- Carries cold water from a tap's foot on the worktop up and across to its valve head, and holds that head up.
- Datum: the worktop's top face, on the foot's vertical axis.
- Foot: socket of 18.1 bore, open upward, from 10 to 22 above the worktop. The waterway under it is 12 bore.
- Head: socket of 18.1 bore, 12 deep, with a horizontal axis 185 above the worktop. Its mouth is 81 from the foot's axis and faces it.
- Both joints are permanent and must be watertight.
- Pressure: 6 bar, standing in the pipe at all times.
- Stands inside a fume hood: vapours, and wiping with detergent, thinned bleach or 70% ethanol.
- One per hood, 600 hoods a year.

Two sockets at right angles, 185 mm up and 81 mm across, need one bend and no joint between. A bent tube of C260 brass does it, since this alloy bends cold and brazes well.

- **Tube, 18 x 2.5 mm:** it enters the 18.1 mm sockets with 0.05 mm all round, a gap that silver braze fills. The 13 mm bore is no tighter than the 12 mm waterway below.
- **Wall:** pressure asks little, 0.6 x 13 / (2 x 2.5) = 1.6 MPa. The thick wall helps the tube keep its round section in the bend.
- **Bend:** radius 36 mm, two diameters. It leaves straight legs of 139 and 57 mm, so the bender can grip both and each end enters its socket straight.
- **Joints:** each end goes in 12 mm. If pressure pushes the head off with 0.6 x π/4 x 18.1² = 154 N, the braze sees 154 / (π x 18 x 12) = 0.2 MPa.

Cold bending leaves stress in the brass, and ammonia vapour could then crack the bend wherever the powder is chipped, with 6 bar inside. So each tube is stress-relieved after bending, for an hour at about 275 °C, before it is brazed. The bend can move slightly in the oven, so its angle is checked afterwards.

Powder goes on after brazing, as the heat would burn it.

The model, in build123d:

```python
"""Gooseneck. The origin is the centre of its lower end, on the foot's axis and 10 above the worktop."""

from build123d import *

CUT = Mode.SUBTRACT
TAP_H, REACH, TUBE_D, TUBE_WALL, TUBE_R, SOCKET = 185, 107, 18, 2.5, 36, 12
NECK = 22
HEAD_ARM = 26
NECK_RISE, NECK_RUN = TAP_H - NECK + SOCKET, REACH - HEAD_ARM + SOCKET

with BuildPart() as neck:
    with BuildLine(Plane.XZ):
        FilletPolyline((0, 0), (0, NECK_RISE), (NECK_RUN, NECK_RISE), radius=TUBE_R)  # cold bent, then stress-relieved for an hour at about 275 C before brazing
    with BuildSketch():
        Circle(TUBE_D / 2)
        Circle(TUBE_D / 2 - TUBE_WALL, mode=CUT)
    sweep()

result = neck.part
```
